Our cart's flat side walls get scraped along door frames. Put a rub strip on each. It has to take knocks and scuffs without marking the frames, survive chlorine wipes, and show in yellow.

The wall is 1.5 mm sheet with three 4.5 mm holes in a straight line, 210 mm apart; the middle one is your datum. The wall's inside can be reached during assembly. Outside, the strip may stand out by 25 mm at most, or the cart gets tight in a 900 mm door. No metal may show on the face that rubs. Two per cart makes 300 a year.

HDPE slides along a door frame instead of gripping it, stands up to chlorine and comes in yellow right through, so scratches don't show another colour. At 300 a year I rout it from sheet; a mould or an extrusion die isn't worth it.

The strip is 490 mm long, which leaves 35 mm beyond each outer hole, and 20 mm wide. It stands out 15 mm. The ends are full half-rounds and the outer edges have a 5 mm radius, so that it glides off a corner that meets this radius. With these alone, though, the ends would rise square from the wall for the first 10 mm, and a door frame that already scrapes along the wall would catch on them. So both ends have a ramp that rises from 1 mm at the tip to the full 15 mm over a length of 25 mm, about 30°; it stays 8 mm clear of the outer pilot holes. The 5 mm radius runs out on the ramps, so their edges are deburred after routing.

To keep metal off the face, the screws come from inside the wall. The back has three 3.2 mm pilot holes, 12.5 mm deep, for 4.2 × 13 mm tapping screws. These reach 11.5 mm into the strip, and 2.5 mm of plastic stays over the holes.

The part in CadQuery (millimetres):

```python
"""Long strip."""

import cadquery as cq

STRIP_WIDTH, STRIP_HEIGHT, STRIP_RADIUS = 20, 15, 5
LONG_STRIP = (490, 425, 432, (-210, 0, 210))
STRIP_PILOT = (3.2, 12.5)  # diameter, depth
STRIP_RAMP = (25, 1)  # at both ends: length, height at the tip


length = LONG_STRIP[0]
screws = LONG_STRIP[3]
run, tip = STRIP_RAMP
rise = STRIP_HEIGHT - tip

# side view with both ramps, whose lines run on past the strip
ramps = (
    cq.Workplane("XZ")
    .polyline([
        (length / 2 + run, tip - rise),
        (length / 2 - 2 * run, STRIP_HEIGHT + rise),
        (2 * run - length / 2, STRIP_HEIGHT + rise),
        (-length / 2 - run, tip - rise),
    ])
    .close()
    .extrude(STRIP_WIDTH, both=True)
)

pilots = (
    cq.Workplane("XY")
    .pushPoints([(x, 0) for x in screws])
    .circle(STRIP_PILOT[0] / 2)
    .extrude(STRIP_PILOT[1])
)

strip = (
    cq.Workplane("XY")
    .slot2D(length, STRIP_WIDTH)
    .extrude(STRIP_HEIGHT)
    .faces(">Z")
    .edges()
    .fillet(STRIP_RADIUS)
    .intersect(ramps)
    .cut(pilots)
)

result = strip
```
